- Front half of a toy robot's right shoulder cover. With the rear half it holds the arm, which lifts outward from 0 to 70°, and turns with the shoulder.
- Datum: the lift axis, which runs front to back, and the seam plane across it.
- Arm: its head has a 7.4 mm bore reaching 5.7 mm either side of the seam. An O-ring, 7 mm bore and 1.5 mm cord, sits in it 3.1 mm in front of the seam, squeezed to 1.2 mm. The arm below the head is 13.2 mm wide and 11.4 mm deep.
- Shoulder hub: a square key of 11.3 mm across flats, two corners in the seam, 9.3 to 11 mm inward of the axis. A round head of 18.6 mm follows, out to 8 mm.
- The cover must end the arm's lift and have no play on the key.
- No fastener shows from the front.
- Loads: 67 N on the arm, 0.45 N m through the key.
- 200,000 a year.

The half is a blue ABS cushion, 13.7 mm deep with a 1.6 mm wall, moulded straight off the seam.

The arm's pivot is a 7 mm boss on the inside. It has to slide through the O-ring, so it ends in an 18° cone, 1.3 mm long with rounded edges, and the ring sits on the full diameter behind that. Half of 67 N, about 9 mm from the boss's root, makes 8 MPa.

A pilot hole runs up the middle of the boss for one screw from the rear half, so nothing shows in front. A short spigot centres the two halves.

The inner wall has half of a square socket. Since the key's corners lie in the seam, its faces slope at 45°, and the one screw draws the cover tight on them. In a socket of the key's own size the two bosses would meet at the seam just as it closes, and a key a few hundredths small would be left with play. So the socket is 11.2 mm across flats to the key's 11.3, with its corners 7.9 mm from the middle instead of 8, and each half sits on the key 0.1 mm short of the seam. The rear half's designer is asked for the same socket.

The arm comes out through a slot with 0.3 mm of room in depth, whose ends stop the lift at 0 and 70°. Its faces lean 3.5° near the seam, where core shuts on cavity. The raised panel and band are for looks.

The part in CadQuery (millimetres):

```python
"""Right shoulder front."""

import math
import cadquery as cq

WALL, DRAFT, BOSS_DRAFT, PIN_DRAFT = 1.6, 1.5, 0.75, 0.6
SHUT_DRAFT = 3.5
LEAD_IN, LEAD_ANGLE, LEAD_BLEND = 1.3, 18, 0.4  # the cone that enters an O-ring, and the radius of its edges, after ISO 3601-2
SMALL_PILOT, SMALL_SPIGOT = 1.6, 3.6
SPIGOT = 0.8
COVER_RIM = ((3.8, 16.3), (12.6, 11.2), (14.7, 3.5), (14.4, -2.6), (11.6, -6.2), (-7.6, -14.7), (-11, -13), (-11, 13), (-8.9, 15.4))
COVER_TOP = ((2.5, 9.6), (7.6, 7.4), (9, 4), (8.8, 0.6), (3.7, -2.2), (-6.8, -2.2), (-9.4, -1.4), (-9.4, 8.4), (-7.6, 9.8))
COVER_PANEL = ((-6.5, 7.5), (2, 10.5), (10.4, 5), (11.4, -1.6), (0, -7.5), (-7.5, -4))
COVER_BAND, COVER_BAND_H = ((-5, 20), (-3, -4.6), (20, -4.6), (20, 20)), 7.8  # the ridge over the top and round the slot
COVER_H, COVER_SLOT, LIFT, LIFT_D = 13.7, 6, 70, 7
HUB_KEY, KEY_GRIP = 8, 0.1  # corner radius of the hub's key, and how much smaller its socket is, so that the halves close on the key before they meet
HUB_X = (-22.1, -20.5, -11.05, -9.25, -8)  # faces of flange, journal, key and head
BARREL_R = 6.6
Z = cq.Vector(0, 0, 1)
FAR = 60  # past every shell


def slope(degrees):
    return math.tan(math.radians(degrees))


def polar(centre, radius, degrees):
    return centre[0] + radius * math.cos(math.radians(degrees)), centre[1] + radius * math.sin(math.radians(degrees))


def corners(points):
    """Each corner with the directions toward its two neighbours."""
    spots = [cq.Vector(p[0], p[1], 0) for p in points]
    return [(p, (spots[k - 1] - p).normalized(), (spots[(k + 1) % len(spots)] - p).normalized()) for k, p in enumerate(spots)]


def inset(points, depth):
    """The outline with every side moved inward by depth."""
    turn = math.copysign(1, sum(p[0] * q[1] - q[0] * p[1] for p, q in zip(points, (*points[1:], points[0]))))
    moved = []
    for p, back, on in corners(points):
        m, n = back.cross(Z) * turn, Z.cross(on) * turn
        p = p + (m + n) * (depth / (1 + m.dot(n)))
        moved.append((p.x, p.y))
    return tuple(moved)


def seam(h=0):
    """The workplane at height h above the seam, along the pull of the mould."""
    return cq.Workplane("XZ", origin=(0, -h, 0))


def outline(points, h, radius):
    """A closed wire at height h, with rounded corners."""
    wire = seam(h)
    for k, (p, back, on) in enumerate(corners(points)):
        angle = back.getAngle(on) / 2
        start = p + back * (radius / math.tan(angle))
        middle = p + (back + on).normalized() * (radius / math.sin(angle) - radius)
        end = p + on * (radius / math.tan(angle))
        wire = wire.lineTo(start.x, start.y) if k else wire.moveTo(start.x, start.y)
        wire = wire.threePointArc((middle.x, middle.y), (end.x, end.y))
    return wire.close().val()


def stack(points, *levels):
    """A solid through the outline at each (height, inset)."""
    wires = [seam(h).polyline(inset(points, depth)).close().val() for h, depth in levels]
    return cq.Workplane(obj=cq.Solid.makeLoft(wires, True))


def prism(points, low, high, true_at=0):
    """The outline drawn along the pull. It narrows as it rises, and has its size at true_at."""
    return stack(points, *((h, (h - true_at) * slope(DRAFT)) for h in (low, high)))


def turned(*profile):
    """A round feature about the pull, from its (radius, height) profile."""
    ring = [(0, profile[0][1]), *profile, (0, profile[-1][1])]
    return cq.Workplane("XY").polyline([(r, -h) for r, h in ring]).close().revolve(360, (0, 0, 0), (0, 1, 0))


def pillow(rim, top, high, grow=0):
    """A cushion that rises from the outline rim and rounds over into the flat outline top."""
    rim, top, wires = inset(rim, -grow), inset(top, -grow / 4), []
    profile = cq.Edge.makeBezier([cq.Vector(*p, 0) for p in ((0, -0.1), (0.09, 0.8), (0.02, 0.9), (1, 1))])
    for k in range(13):
        share, up, _ = profile.positionAt(k / 12).toTuple()
        points = [(p[0] + (q[0] - p[0]) * share, p[1] + (q[1] - p[1]) * share) for p, q in zip(rim, top)]
        wires.append(outline(points, up * (high + grow), 1.2))
    return cq.Workplane(obj=cq.Solid.makeLoft(wires))


# A pivot that is pushed through an O-ring. It ends in a cone with rounded edges.
pivot = turned(
    (LIFT_D / 2 - LEAD_IN * slope(LEAD_ANGLE), 0),
    (LIFT_D / 2, LEAD_IN),
    (LIFT_D / 2 + (FAR / 2 - LEAD_IN) * slope(BOSS_DRAFT), FAR / 2),
).edges("%CIRCLE and (not <Y)").fillet(LEAD_BLEND)

# The slot whose ends stop the arm's lift
neck = BARREL_R + 0.1
heel = polar((0, 0), neck, LIFT)
slot = stack(
    ((-neck, -FAR / 2), (-neck, 0), heel, polar(heel, FAR / 2, LIFT - 90), (FAR / 2, -FAR / 2)),
    (-2.5, 0.06 - (COVER_SLOT + 0.5) * slope(SHUT_DRAFT)),
    (COVER_SLOT - 2, 0.06),
    (COVER_SLOT, 1.1),
)

# The socket that the cover's screw draws shut on the hub's key
key = (
    cq.Workplane("YZ", origin=(HUB_X[2] - 1, 0, 0))
    .polygon(4, 2 * (HUB_KEY - KEY_GRIP))
    .extrude(HUB_X[3] - HUB_X[2] + 2)
)

# The room inside the shell, less the pivot that stands in it
room = pillow(COVER_RIM, COVER_TOP, COVER_H, -WALL).union(slot).union(key).cut(pivot)

spigot = turned(
    (SMALL_SPIGOT / 2 - 0.25, -SPIGOT),
    (SMALL_SPIGOT / 2, 0.25 - SPIGOT),
    (SMALL_SPIGOT / 2, 0.6),
)

# Cored hole with a lead-in, down to the wall
r, end = SMALL_PILOT / 2 + 0.03, COVER_H - WALL - 0.4
pilot = turned(
    (r + 0.22, -SPIGOT - 0.05),
    (r, -SPIGOT + 0.2),
    (r - (end + SPIGOT) * slope(PIN_DRAFT), end),
)

# Half of the pauldron. Its boss is the pivot on which the arm lifts.
panel = pillow(COVER_RIM, COVER_TOP, COVER_H, 0.5).intersect(prism(COVER_PANEL, 6, 21, true_at=12))
band = pillow(COVER_RIM, COVER_TOP, COVER_H, 0.6).intersect(prism(COVER_BAND, -0.5, COVER_BAND_H))
behind = seam().rect(4 * FAR, 4 * FAR).extrude(-FAR)

shell = (
    pillow(COVER_RIM, COVER_TOP, COVER_H)
    .union(panel)
    .union(band)
    .cut(behind)
    .cut(room)
    .union(spigot)
    .cut(pilot)
)

result = shell.mirror("YZ")
```
